Ten a year: a rear door for a control cabinet, which also carries its cooling fan. Datum: the hinge pins' line; heights are from the floor.

- The opening runs from 125 to 820 mm high. The hinge post's face is 1 mm behind the line, and the next door begins 595 mm across.
- Two hinges at heights of 215 and 710 mm, with M5 holes 21 mm across and 14 mm above and below their middles.
- Lock: a 22 mm threaded body, 515 mm across at 785 mm.
- Shut, the door's back rests on a stop 20 mm behind its outer face.
- Fan: 380 g, for a 116 mm square cut-out in 2 mm sheet, where it snaps in. Its middle is 155 mm across and 663 mm high.
- Indoor workshop, opened by hand.

The fan's barbs settle the sheet: they catch behind 2 mm. The door is therefore a shallow pan of 2 mm DC01, laser-cut, folded and powder-coated.

It is 592 x 691 mm, which leaves 2 mm to the post, to the next door and at top and bottom. All four edges are folded in by 20 mm. That stiffens a large flat sheet with a hole in it, and brings the folded edge just onto the stop, so no separate buffer is needed.

The face weighs 0.592 x 0.691 x 2 x 7.85 = 6.4 kg; with lips and fan the door comes to about 7.3 kg. Its weight, 297 mm from the pins, pulls on hinges 495 mm apart with about 43 N each, so plain M5 screws with nuts do.

The fan's cut-out is 116 mm square with 2 mm corners. The lock's hole is 22.5 mm. All openings are cut flat, before folding.

With the fan's cut-out alone, the door could be neither hung nor locked. The lock's hole therefore sits 515 mm across at 785 mm, and four 5.5 mm holes take the hinges' M5 screws, 21 mm across at heights of 201, 229, 696 and 724 mm.

The model, in CadQuery:

```python
"""Vent door.

The origin is the middle of the outer face, 297 mm across from the hinge pins' line and 472.5 mm above the floor.
+X points away from the hinges, +Y down and +Z into the cabinet.
"""

import cadquery as cq

LENGTH = 2500
CLEARANCE = 85
FRAME_TOP = 860
TUBE = 40
EDGE_X = (LENGTH - TUBE) / 2
SILL, LINTEL = CLEARANCE + TUBE, FRAME_TOP - TUBE
SPAN_X = EDGE_X - TUBE
OPENING = LINTEL - SILL
SHEET, DOOR_GAP, DOOR_LIP = 2, 2, 20
VENT_HOLE = 116
VENT_AT = (155, 663)
LOCK_AT, LOCK_THREAD = (515, 785), 22
HINGE_Z, HINGE_HOLES, HINGE_SCREW_HOLE = (215, 710), (21, 28), 5.5  # HINGE_HOLES: across from the pins' line, and apart in height
DOOR_WIDE, DOOR_HIGH = SPAN_X / 2 - 1.5 * DOOR_GAP, OPENING - 2 * DOOR_GAP
EAST = (1, 0, 0)
WEST = (-1, 0, 0)
BACK = (0, 1, 0)
FRONT = (0, -1, 0)
UP = (0, 0, 1)


def pan(wide, high, t, lip):
    """Sheet whose floor lies on z = 0, with square flanges up; the inside radius is one thickness."""
    x1, y1 = wide / 2 - 2 * t, high / 2 - 2 * t
    x0, y0 = -x1, -y1
    starts = (((x0, y0, 0), WEST, y1 - y0), ((x1, y1, 0), EAST, y1 - y0), ((x1, y0, 0), FRONT, x1 - x0), ((x0, y1, 0), BACK, x1 - x0))
    part = cq.Workplane("XY").box(x1 - x0, y1 - y0, t, centered=(True, True, False))
    for at, out, long in starts:
        side = cq.Plane(origin=at, xDir=out, normal=cq.Vector(out).cross(cq.Vector(UP)))
        flange = (
            cq.Workplane(side)
            .moveTo(-1, 0)
            .lineTo(0, 0)
            .tangentArcPoint((2 * t, 2 * t), relative=False)
            .lineTo(2 * t, lip)
            .lineTo(t, lip)
            .lineTo(t, 2 * t)
            .tangentArcPoint((0, t), relative=False)
            .lineTo(-1, t)
            .close()
            .extrude(long)
        )
        part = part.union(flange)
    return part


# The holes for the lock's body and the hinges' M5 screws
PINS_X, MIDDLE_Z = -(DOOR_WIDE + DOOR_GAP) / 2, SILL + OPENING / 2
LOCK_HOLE = (PINS_X + LOCK_AT[0], MIDDLE_Z - LOCK_AT[1])
SCREW_HOLES = [(PINS_X + HINGE_HOLES[0], MIDDLE_Z - z + side * HINGE_HOLES[1] / 2) for z in HINGE_Z for side in (-1, 1)]


def make_vent_door():
    vent = (
        cq.Workplane("XY")
        .center(PINS_X + VENT_AT[0], MIDDLE_Z - VENT_AT[1])
        .rect(VENT_HOLE, VENT_HOLE)
        .extrude(SHEET)
        .edges("|Z")
        .fillet(2)
    )
    lock = cq.Workplane("XY").pushPoints([LOCK_HOLE]).circle((LOCK_THREAD + 0.5) / 2).extrude(SHEET)
    screws = cq.Workplane("XY").pushPoints(SCREW_HOLES).circle(HINGE_SCREW_HOLE / 2).extrude(SHEET)
    return pan(DOOR_WIDE, DOOR_HIGH, SHEET, DOOR_LIP).cut(vent).cut(lock).cut(screws)


result = make_vent_door()
```
